This axle carries one driven wheel of a rail cart and joins it to the drive. Count from the wheel's middle, outboard positive. The wheel's hub is 104 mm long with an 80 mm bore. Two roller bearings, bore 70 mm and 31 mm wide, have their near faces at +76 and -76, each held by a 12 mm thick M70 x 2 shaft nut. A loose spacer fills the outboard gap between hub and bearing; nothing fills the inboard one, where a seal lip of 90 mm runs. Another lip, of 60 mm, runs between -124 and -132. A coupling hub, bore 55 mm and 80 mm long, ends at -295. The wheel load is 42 kN; torque reaches 1,270 N m if this wheel takes it all. 120 a year, 27 rpm, dusty.

Everything must go on from one end or the other, so the diameters fall away from a 90 mm collar. The collar runs from -76 to -52; it stops the hub and the inner bearing, and is the seal's track. Outboard come the 80 mm wheel seat, then the 70 mm bearing seat and thread, ending at +121. Inboard, past the other bearing seat and thread, are 60 mm for the seal and 55 mm for the coupling.

The load bends the wheel seat with 21 kN x 91.5 mm = 1.9 kN m. On the 71 mm below the keyway that is 55 MPa. Full torque on the 49 mm below the coupling's keyway gives about 55 MPa of shear. Bar of heat-treated 42CrMo4 bears both.

The wheel seat is 0.06 mm oversize and the coupling seat 0.05 mm. These press fits carry the torque, and the keys back them up. The shaft is turned, and its seats are ground between centres, with a run-out groove at each ground shoulder.

The part in CadQuery (millimetres):

```python
"""Driven axle."""

import math
import cadquery as cq

SIDES = (-1, 1)
UP = (0, 0, 1)
RIGHT = (1, 0, 0)
GAUGE, RAIL_HEAD = 1200, 40
WHEEL_HUB_L = 104
WHEEL_BORE = 80
TRACK_X = (GAUGE + RAIL_HEAD) / 2
WHEEL_BEARING = (70, 125, 31)  # ISO 15 spherical roller bearing 22214: bore, outside, width
WHEEL_BEARING_AT = 76
WHEEL_BEARING_END = WHEEL_BEARING_AT + WHEEL_BEARING[2]
HOUSING_SEAL, AXLE_SEAL = (90, 110, 12), (60, 80, 8)  # DIN 3760
LOCKNUT_PITCH = 2
AXLE_END = 121
THREAD_RELIEF = 4
WHEEL_FIT = 0.06
COUPLING_FIT = 0.05
BEARING_FIT = 0.02
COUPLING_BORE = 55
COUPLING_HUB_L = 80
CROSS_SHAFT_L = 640
SHAFT_GAP = 5
COUPLING_X = (CROSS_SHAFT_L + SHAFT_GAP) / 2
AXLE_TIP = TRACK_X - COUPLING_X - SHAFT_GAP / 2
WHEEL_KEY = (22, 14, 90, 9, 5.4)
COUPLING_KEY = (16, 10, 63, 6, 4.3)


def half_section(points):
    """A turned outline, given as (diameter, z)."""
    return cq.Workplane("XZ").polyline([(d / 2, z) for d, z in points]).close()


def stepped(start, steps, lead=1):
    """A shaft's outline from its steps (diameter, z where it ends), with a chamfer on every outer corner."""
    points, before, z = [], 0, start
    for (d, end), (after, _) in zip(steps, [*steps[1:], (0, 0)]):
        rise, fall = ((d - other) / 2 if d - other <= 1.5 * lead else min(lead, (d - other) / 4) for other in (before, after))
        points += [(d - 2 * rise, z), (d, z + rise)] if rise > 0.1 else [(d, z)]
        points += [(d, end - fall), (d - 2 * fall, end)] if fall > 0.1 else [(d, end)]
        before, z = d, end
    return [point for point, last in zip(points, [(0, 0), *points]) if math.dist(point, last) > 1e-6]


def key_seat(key, d, z):
    """Where a key lies on a shaft along z: on its +x side."""
    return cq.Plane(origin=(d / 2 - key[3], 0, z), xDir=UP, normal=RIGHT)


def shaft_keyway(key, d, z):
    return cq.Workplane(key_seat(key, d, z)).slot2D(key[2], key[0]).extrude(key[1])


RELIEF_W = 2
RELIEF_DEPTH = 0.3
CENTRE_DEPTH = 6  # 60 degree centre holes
JOURNAL, SHOULDER_D = WHEEL_BEARING[0] + BEARING_FIT, HOUSING_SEAL[0]
AXLE_MIDDLE = [(JOURNAL, -WHEEL_BEARING_AT), (SHOULDER_D, -WHEEL_HUB_L / 2), (WHEEL_BORE + WHEEL_FIT, WHEEL_HUB_L / 2 - 1), (JOURNAL, WHEEL_BEARING_END - THREAD_RELIEF / 2), (WHEEL_BEARING[0], AXLE_END)]
AXLE_THREAD = (WHEEL_BEARING[0], -WHEEL_BEARING_END + THREAD_RELIEF / 2)
AXLE_RELIEFS = [(WHEEL_BEARING[0] - 1.5 * LOCKNUT_PITCH, s * WHEEL_BEARING_END - THREAD_RELIEF / 2, THREAD_RELIEF) for s in SIDES]


def relief(d, z, way, width=RELIEF_W):
    """The groove (diameter, start, width) in a seat of diameter d that runs from its shoulder at z toward way."""
    return d - 2 * RELIEF_DEPTH, z if way > 0 else z - width, width


AXLE_RELIEFS += [relief(WHEEL_BEARING[0], -WHEEL_BEARING_AT, -1), relief(WHEEL_BORE, -WHEEL_HUB_L / 2, 1), relief(WHEEL_BEARING[0], WHEEL_HUB_L / 2 - 1, 1)]
DRIVEN_AXLE = (-AXLE_TIP, [(COUPLING_BORE + COUPLING_FIT, COUPLING_HUB_L - AXLE_TIP), (AXLE_SEAL[0], -AXLE_END), AXLE_THREAD, *AXLE_MIDDLE],
               [*AXLE_RELIEFS, relief(COUPLING_BORE, COUPLING_HUB_L - AXLE_TIP, -1), relief(AXLE_SEAL[0], -AXLE_END, -1)],
               [(WHEEL_KEY, WHEEL_BORE, 0), (COUPLING_KEY, COUPLING_BORE, COUPLING_HUB_L / 2 - AXLE_TIP)])


def shaft(start, steps, grooves, keyways):
    end, mouth = steps[-1][1], 2 * CENTRE_DEPTH * math.tan(math.radians(30))
    outline = [(0, start + CENTRE_DEPTH), (mouth, start), *stepped(start, steps), (mouth, end), (0, end - CENTRE_DEPTH)]
    part = half_section(outline).revolve(360, (0, 0, 0), (0, 1, 0))
    for d, z, width in grooves:
        groove = half_section([(d, z), (d + 10, z), (d + 10, z + width), (d, z + width)])
        part = part.cut(groove.revolve(360, (0, 0, 0), (0, 1, 0)))
    for keyway in keyways:
        part = part.cut(shaft_keyway(*keyway))
    return part


result = shaft(*DRIVEN_AXLE)
```
